A turned wooden handle is driven onto a tapered iron arm with a mallet. Its mouth is thin and would split, so it needs a band.

- Seat on the wood: Ø29.43, 12 mm long from the mouth; over its last 2 mm it falls away into a groove 0.7 mm deep
- Behind the groove the wood is Ø31.35, and the hand may slide over the joint
- Only 2.3 mm of wood lies between this seat and the arm's socket
- The band must stay on when the wood dries and shrinks
- Rain, fuel and bare hands
- 3,000 a year, fitted by one person at a bench

A thin steel hoop takes the bursting force that the wood can't. Stock tube of 1¼ inch, 31.75 mm outside with a 1.2 mm wall, has a bore of 29.35 mm. That is 0.08 mm under the wooden seat, so it pushes on tight.

Cutting 12 mm lengths from tube in mild steel S235 needs no forming die. The pieces are tumbled to take off sharp edges and zinc-plated against rain.

A push fit alone would loosen as the wood dries. The rear 2 mm is therefore rolled inward by 0.7 mm into the groove once the ferrule is on, which locks it without glue or a pin. Mild steel is soft enough to roll without cracking.

The outside stands only 0.2 mm above the wood behind it, and the rolled edge slopes below the surface, so nothing catches the hand.

The model, in CadQuery:

```python
"""Ferrule."""

import cadquery as cq

ferrule_d, ferrule_wall, ferrule_l = 31.75, 1.2, 12  # 1 1/4 inch tube
ferrule_bore = ferrule_d - 2 * ferrule_wall
roll_l, roll_in = 2, 0.7  # the ferrule's rear edge is rolled into a groove in the wood

outside, inside, bend = ferrule_d / 2, ferrule_bore / 2, ferrule_l - roll_l

result = (
    cq.Workplane("XZ")
    .polyline(
        [
            (inside, 0),
            (outside, 0),
            (outside, bend),
            (outside - roll_in, ferrule_l),
            (inside - roll_in, ferrule_l),
            (inside, bend),
        ]
    )
    .close()
    .revolve(360, (0, 0, 0), (0, 1, 0))
)
```
